We count the turns of a fertilizer meter's shaft with an inductive sensor, and the shaft needs something for it to see once per turn.

Take the point on the shaft's axis in line with the sensor as datum. The shaft is steel, 10 mm across, and has a flat 16 mm long centred there, 4.5 mm from the axis. The sensor is 6.5 mm across and points straight at the axis; its face is 15.5 mm away, and it detects steel up to 2 mm off. It must see one mark and nothing else.

Along the shaft there is room for 36 mm one way and 40 the other. Speed is 55 rpm at most, and the piece drives nothing. Fertilizer dust settles on everything. Two a year will do.

One steel screw can do both jobs: hold the hub on the shaft and be the mark. The rest of the hub must then be invisible to the sensor, so it is acetal, which fertilizer does not corrode either.

An M5 set screw, 10 mm long, stands on the flat 4.5 mm from the axis and so ends at 14.5. I make the hub 29 mm across, which puts the screw's end flush with its surface and 1 mm from the sensor. That is half the rated range, but the rating is for a steel plate as wide as the sensor. The screw's end, 5 mm across with a 2.5 mm hexagon socket in it, has a third of that plate's area, which cuts the range to roughly 1.3 mm, and the sensor's own tolerance can take most of the rest. So 1 mm is too much to rely on: the sensor must be fixed 0.5 mm nearer, with its face 15 mm from the axis. Only one side is tapped, so there is one pulse a turn. The thread has about 9.5 mm of plastic to hold in.

The hub is turned and reamed to 10 mm, 40 long, with 1 mm chamfers. The screw sits 32 mm from one end, which keeps both ends inside the room along the shaft.

CAD program (build123d, mm):

```python
"""Index hub. Z runs along the shaft from the hub's end on the 36 mm side; the brief's datum is at z = 32, and the screw points along +X."""

import math
from build123d import *

X = Vector(1, 0, 0)
Z = Vector(0, 0, 1)
SHAFT_D = 10
ARCH_X = -38
SENSOR_X = 40
INDEX_HUB_X, INDEX_HUB_D, INDEX_HUB_L = ARCH_X + 8, 29, 40
INDEX_SCREW_Z = ARCH_X + SENSOR_X - INDEX_HUB_X  # the steel set screw is the sensor's mark


def boss(start, way, d, length, mode=Mode.ADD):
    with Locations(Plane(start, z_dir=way)):
        Cylinder(d / 2, length, align=(Align.CENTER, Align.CENTER, Align.MIN), mode=mode)


def bore(start, way, d, length):
    boss(start, way, d, length, Mode.SUBTRACT)


def outline(corners, r=0):
    """A face through corners (x, y) or (x, y, radius); r rounds those that give no radius."""
    points, runs, edges = [Vector(c[0], c[1]) for c in corners], [], []
    for k, p in enumerate(points):
        radius = corners[k][2] if len(corners[k]) > 2 else r
        a, b = (points[k - 1] - p).normalized(), (points[(k + 1) % len(points)] - p).normalized()
        half = math.radians(a.get_angle(b)) / 2
        runs.append((p + a * radius / math.tan(half), p + (a + b).normalized() * radius * (1 / math.sin(half) - 1), p + b * radius / math.tan(half)))
    for before, run in zip(runs[-1:] + runs, runs):
        if (run[0] - before[2]).length > 1e-6:
            edges.append(Edge.make_line(before[2], run[0]))
        if (run[2] - run[0]).length > 1e-6:
            edges.append(Edge.make_three_point_arc(*run))
    face = Face(Wire(edges))
    return face if face.normal_at().Z > 0 else -face


def turned(profile):
    """Revolves the corners (radius, z) about Z."""
    with BuildSketch(Plane.XZ, mode=Mode.PRIVATE) as section:
        add(outline(profile))
    revolve(section.sketch.faces(), Axis.Z)


def ring(bore_d, d, z0, z1, edge=0.5):
    """Corners of a chamfered ring, for turned()."""
    return [(bore_d / 2, z0), (d / 2 - edge, z0), (d / 2, z0 + edge), (d / 2, z1 - edge), (d / 2 - edge, z1), (bore_d / 2, z1)]


with BuildPart() as hub:
    turned(ring(SHAFT_D, INDEX_HUB_D, 0, INDEX_HUB_L, 1))
    bore(Z * INDEX_SCREW_Z, X, 5, INDEX_HUB_D)

result = hub.part
```
